The head of a toy battle robot should look armed. A small horn on its left shoulder, pointing forward, does that. It carries no load except knocks and children's fingers.

Distances are from the seam of the head, outward, and from the mounting hole, forward and up.
- The head is an ABS shell with 1.5 mm walls and a rounded shoulder. At the hole its skin lies 14.5 mm out; 1.8 mm lower it lies 16.9 mm out. The shoulder falls toward the front, by about 1 mm in every 2.
- The hole runs square to the seam. It is 2.1 mm in diameter at its inner end, 10 mm out, and widens to 2.3 mm at the skin.
- A launcher swings past 22 mm out.
- A moving cage comes within 18 mm ahead of the hole.
- EN 71-1: no sharp point, and no small part that comes loose.
- Black, 200,000 a year.

The horn is 15 mm long and 5 mm thick, with its axis 18.4 mm from the seam. Its outer side then lies 20.9 mm out, clear of the launcher, and it reaches 13.2 mm forward of the hole, clear of the cage.

The front 8 mm taper to a flat end 1.4 mm across. It reads as a spike from a distance, but it is blunt to the touch. The sharp-point test has to confirm that.

The side toward the head is cut to the shoulder's own curve. But the shoulder falls away to the front, so as drawn only the rear 2.3 mm of the horn bed on the skin, about 6 mm², and the other 12.7 mm stand free. Even at the full strength of ABS, 40 MPa, bed and peg together bear at most 0.1 N m, so about 8 N on the tip, 13 mm ahead, breaks the horn off. A child's finger pushes harder than that. Before it is made, the horn must reach 8 mm further back (SPIKE_BASE = -16). It is then 23 mm long, on a bed of 10 mm and about 40 mm².

A 2 mm peg enters the hole, sets its place and adds surface for the joint. It tapers, and has about 0.2 mm of room all round, so the cement must be thickened with dissolved ABS to fill the gap. I fix it with solvent cement, which bonds ABS to ABS, so the horn is ABS as well. The pull test for small parts decides whether that holds. It is injection moulded, black through, and needs no finishing.

CAD program (CadQuery, mm):

```python
"""Spike. It lies on the head's left shoulder; its point is blunt.

X runs rearward, Y up and Z outward from the seam; the last line mirrors the horn, so that in the result outward is -Z.
The mounting hole's axis is at X -25.8, Y 197.3.
"""

import math
import cadquery as cq

DRAFT = 1.0
POD_HALF = 21.5
POD_WAIST = 172
POD_POWER = 3.8
POD = [(-53, 13, 188.4), (-48, 15.2, 190), (-41, 18, 192.6), (-30, 21, 197.5), (-18, POD_HALF, 204), (-4, POD_HALF, 211), (10, POD_HALF, 214), (22, POD_HALF, 211), (32, 21.2, 203), (38, 20.6, 194), (43, 20, 184)]
SPIKE_AT, SPIKE_D, SPIKE_TIP, SPIKE_BASE, SPIKE_PEG = (18.4, 197.3), 5, -39, -24, (-25.8, 2)  # the axis, from the seam and up; thickness; front and rear end along X; the peg's place along X and its diameter


def taper(length, draft=DRAFT):
    return abs(length) * math.tan(math.radians(draft))


def stub(at, d, z0, z1, draft=DRAFT, edge=0):
    """A round pin from z0 down to z1, narrowing by its draft; edge rounds the far rim."""
    pin = cq.Workplane(obj=cq.Solid.makeCone(d / 2, d / 2 - taper(z1 - z0, draft), z0 - z1, cq.Vector(*at, z0), cq.Vector(0, 0, -1)))
    return pin.faces("<Z").edges().fillet(edge) if edge else pin


def arch(x, middle, half, crown, foot, power):
    """A section across X: a full arch that stands on foot, its sides leaning in by the draft."""
    rise, turns = crown - foot, [k * math.pi / 400 for k in range(401)]
    lean = taper(rise, 2)
    highs = [abs(math.sin(t)) ** (2 / power) if 0 < k < 400 else 0 for k, t in enumerate(turns)]
    fine = [cq.Vector(x, middle + (half - lean * h) * math.copysign(abs(math.cos(t)) ** (2 / power), math.cos(t)), foot + rise * h) for t, h in zip(turns, highs)]
    run = [0]
    for a, b in zip(fine, fine[1:]):
        run.append(run[-1] + (b - a).Length)
    points = [fine[0]]
    for k in range(1, 14):
        s = run[-1] * k / 14
        i = sum(r <= s for r in run) - 1
        points.append(fine[i] + (fine[i + 1] - fine[i]) * ((s - run[i]) / (run[i + 1] - run[i])))
    points.append(fine[-1])
    ways = [cq.Vector(0, -lean, way * rise).normalized() * (run[-1] / 14) for way in (1, -1)]
    curve = cq.Edge.makeSpline(points, tangents=ways, parameters=list(range(15)), scale=False)
    return cq.Wire.assembleEdges([curve, cq.Edge.makeLine(fine[-1], fine[0])])


def hull(rows, foot, power, middle=0.0, count=18):
    """A smooth solid along X through rows (x, half width, crown)."""
    steps = [math.hypot(b[0] - a[0], max(abs(b[1] - a[1]), abs(b[2] - a[2]))) for a, b in zip(rows, rows[1:])]
    rates = [[(v - u) / h for u, v in zip(a, b)] for a, b, h in zip(rows, rows[1:], steps)]
    slopes = [rates[0], *([2 * p * q / (p + q) if p * q > 0 else 0 for p, q in zip(a, b)] for a, b in zip(rates, rates[1:])), rates[-1]]
    sections = []
    for i in range(count):
        s, k = i * sum(steps) / (count - 1), 0
        while k < len(steps) - 1 and s > steps[k]:
            s, k = s - steps[k], k + 1
        t, h = s / steps[k], steps[k]
        x, half, crown = [(1 + 2 * t) * (1 - t) ** 2 * a + t * (1 - t) ** 2 * h * p + t * t * (3 - 2 * t) * b + t * t * (t - 1) * h * q for a, b, p, q in zip(rows[k], rows[k + 1], slopes[k], slopes[k + 1])]
        sections.append(arch(x, middle, half, crown, foot, power))
    return cq.Solid.makeLoft(sections)


def pod_hull():
    return hull([(y, top - POD_WAIST, half) for y, half, top in POD], 0, POD_POWER, POD_WAIST, count=24)


(out, up), (peg_y, peg_d) = SPIKE_AT, SPIKE_PEG
spike = (
    cq.Workplane("XY", origin=(0, up, out))
    .polyline([(SPIKE_TIP, 0), (SPIKE_TIP, 0.7), (SPIKE_TIP + 8, SPIKE_D / 2), (SPIKE_BASE, SPIKE_D / 2), (SPIKE_BASE, 0)])
    .close()
    .revolve(360, (0, 0, 0), (1, 0, 0))
    .cut(cq.Workplane(obj=pod_hull()))
    .union(stub((peg_y, up), peg_d, out, out - 5.6, edge=0.3))
)

result = spike.mirror("XY")
```
